Forty-eight million of these a year: a disposable filtered tip for 1,000 µL pipettes. Measure heights from the shoulder it hangs by, in mm.

It hangs in a plate with 9 mm hole pitch. The hole is 7.1 at the ledge, narrowing to 6.96 at 6.6 below; the ledge is 8.3 across. A lid roof is 19.4 above the shoulder and the box floor 81.2 below.

It must seal on a 7.26 cylindrical shaft, and on a cone 6.8 at its end widening 0.07 per mm. An ejector ring, 7.6 to 8.9 in diameter, rests 10 above the shaft's end and strokes 8. Seating should take 9 N; users may push with 20 N.

A porous plug, 6.7 × 4, goes in from above and must wedge below the shaft, with at least 1,200 µL under it. The tip reaches 60 through an 8 mm opening. It touches samples and is irradiated once.

Sealing along the whole shaft would take far too much force, so a single 7.18 mm band, 3 mm below the mouth, does it. It stretches 0.08 mm round the cylinder and 0.04 mm round the cone. I expect about 10 N to seat it, 1 N over the wish, and keep the press for the seal's sake.

Eight inner ribs stop the cylinder 9 mm down, so a 20 N push drives it no deeper. Eight outer ribs carry the load between lip and shoulder, while the thin wall between them stretches. The ejector has the shaft clear of the band after 7.5 mm.

The plug wedges in a seat tapering from 6.6 to 6.5 mm, with about 1,390 µL below it. The barrel runs 70 mm below the shoulder, with a 0.45 mm wall that thins to 0.27 mm at the 0.8 mm outlet.

Medical polypropylene takes the 1.1% stretch. At this volume it is moulded in many cavities. The bore narrows downward for the core, except at the shallow band, which strips off.

The model, in build123d:

```python
"""Tip."""

from math import radians, tan
from build123d import *

CONE_END_D, CONE_TAPER, CONE_PRESS, STOP_DEPTH = 6.8, 0.07, 0.04, 9
SEAL_SQUEEZE, SEAL_DEPTH, SEAL_W, SEAL_LAND = 0.08, 3, 1.4, 0.2
SEAL_D = CONE_END_D + CONE_TAPER * (STOP_DEPTH - SEAL_DEPTH) - CONE_PRESS
SHAFT_D = SEAL_D + SEAL_SQUEEZE
HEAD_H, LIP_D, LIP_H, CREST_D, SHOULDER_D = 16, 8.7, 1, 8.55, 8.2  # the last two over the ribs
COLLAR_D, NECK_D = 7.85, 7.7  # between the ribs
TIP_L, POINT_L, BARREL_D, WAIST_D = 86, 23, 7, 6
MOUTH_D, THROAT_D, BORE_D = 8.2, 7.4, 7.3
TIP_RIBS, TIP_RIB_T, STOP_RIB_T, STOP_D, STOP_SLOPE, FUNNEL_H = 8, 0.7, 1, 6.7, 30, 1.5
SEAT_D, SEAT_END_D, BARREL_WALL, OUTLET_D = 6.6, 6.5, 0.45, 0.8
OUTLET_WALL = 0.27
FILTER_Z = 1.5

end, stop, seal, lip = HEAD_H - TIP_L, HEAD_H - STOP_DEPTH, HEAD_H - SEAL_DEPTH, HEAD_H - LIP_H
waist, seat = end + POINT_L, stop - FUNNEL_H
outside = [(OUTLET_D + 2 * OUTLET_WALL, end), (WAIST_D, waist), (BARREL_D, 0), (NECK_D, 0),
           (COLLAR_D, lip - LIP_H / 2), (LIP_D, lip), (LIP_D, HEAD_H)]
inside = [(MOUTH_D, HEAD_H), (THROAT_D, lip), (BORE_D, seal + SEAL_W / 2),  # lead-in
          (SEAL_D, seal), (SEAL_D, seal - SEAL_LAND),  # sealing band
          (BORE_D, seal - SEAL_W / 2), (SHAFT_D, stop),  # steadies the shaft's end
          (SEAT_D, seat), (SEAT_END_D, FILTER_Z),  # tapered filter seat
          (BARREL_D - 2 * BARREL_WALL, 0), (WAIST_D - 2 * BARREL_WALL, waist), (OUTLET_D, end)]
with BuildPart() as tip:
    with BuildSketch(Plane.XZ):
        Polygon(*[(d / 2, z) for d, z in outside + inside], align=None)
    revolve(axis=Axis.Z)

    # Ribs lead the melt and the ejector's push from lip to shoulder; the thin wall between them stretches round the shaft
    planes = [Plane.XZ.rotated((0, 0, k * 360 / TIP_RIBS)) for k in range(TIP_RIBS)]
    root = (THROAT_D + NECK_D) / 4
    with BuildSketch(*planes):
        Polygon((root, lip), (root, 0), (SHOULDER_D / 2, 0), (CREST_D / 2, lip), align=None)
    extrude(amount=TIP_RIB_T / 2, both=True)

    # Ribs inside are the shaft's depth stop; their sloping tops lead the filter in
    with BuildSketch(*planes):
        tops = [(r, stop + (r - SHAFT_D / 2) * tan(radians(STOP_SLOPE))) for r in (root, STOP_D / 2)]
        Polygon(*tops, (STOP_D / 2, seat), (root, seat), align=None)
    extrude(amount=STOP_RIB_T / 2, both=True)

result = tip.part
```
